Each hand-driven oil cylinder of a micromanipulator is sealed by a rolling diaphragm. This part guides the diaphragm on its dry side and clamps its rim against the cylinder's cap. There are three in a product, 600 a year.

- Diaphragm: 15 mm bore size, on a 12 mm piston. Its rim is 17 mm across and 1 mm thick, and needs about 0.2 mm of squeeze.
- At the end of travel its fold hangs 13.3 mm behind the rim's plane.
- Two of the three are drawn to the cap by a ring of 17 mm bore, with 19.2 mm of room at the rim.
- The third sits in an 18.5 mm bore. A ring with a 17 mm recess presses on its open end, and an M2 set screw stands on its side, 2.5 mm behind the rim's plane.
- To reach its seat, the flange of each of the three passes through a 19 x 0.5 mm internal thread, 18.46 mm across its crests.
- Oil pressure is 3 bar. The dry side must breathe.

The fabric rolls along this bore thousands of times, so the bore has to be smooth, straight and true to the rim's seat. Turning from 6061 bar does that, and anodising hardens the surface.

The bore is 15 mm and the body 13.5 mm long, which just covers the fold at 13.3 mm. The outside is 16.96 mm, to slide into both kinds of ring. That leaves a wall of 0.98 mm. At 3 bar its hoop stress is only 0.3 x 7.5 / 0.98 = 2.3 MPa, so the set screw, which needs just a light touch, is the harsher load.

A flange of 18.4 x 1.5 mm gives the ring its shoulder and fits the 18.5 mm bore. It passes the thread on the way with only 0.06 mm to spare on the diameter, so 18.4 mm is its upper limit, anodising included. Its face has a recess 17.5 mm across and 0.8 mm deep. The 1 mm rim is squeezed by 0.2 mm, and then metal meets metal, so nobody can crush the rubber. A 0.3 mm chamfer protects the fabric where it enters the bore. The far end is open and lets air pass.

The part in build123d (millimetres):

```python
"""Bonnet. The master's diaphragm rolls in its bore; its open end vents the dry side."""

from build123d import *

LEAD_IN = 0.3
SLIP = 0.04  # on the diameter, off the shaft
BORE_D = 15
RIM_D = 17
RIM_SEAT = 0.8
BONNET_D, BONNET_L, BONNET_FLANGE_D, BONNET_FLANGE_T = 17, 13.5, 18.4, 1.5


def section(*corners):
    """The half section of a turned shape, through corners (diameter, z) or (diameter, z, chamfer)."""
    spots = [Vector(c[0] / 2, c[1]) for c in corners]
    points = []
    for k, (corner, spot) in enumerate(zip(corners, spots)):
        beside = (spots[k - 1], spots[(k + 1) % len(spots)])
        points += [spot + (other - spot).normalized() * corner[2] for other in beside] if len(corner) > 2 else [spot]
    with BuildSketch(Plane.XZ) as sketch:
        Polygon(*points, align=None)
    return sketch.sketch


BONNET_RIM = (BORE_D, -RIM_SEAT, LEAD_IN), (RIM_D + 0.5, -RIM_SEAT), (RIM_D + 0.5, 0), (BONNET_FLANGE_D, 0), (BONNET_FLANGE_D, -BONNET_FLANGE_T), (BONNET_D - SLIP, -BONNET_FLANGE_T)

with BuildPart() as bonnet:
    revolve(section(*BONNET_RIM, (BONNET_D - SLIP, -BONNET_L, 0.2), (BORE_D, -BONNET_L)), Axis.Z)

result = bonnet.part
```
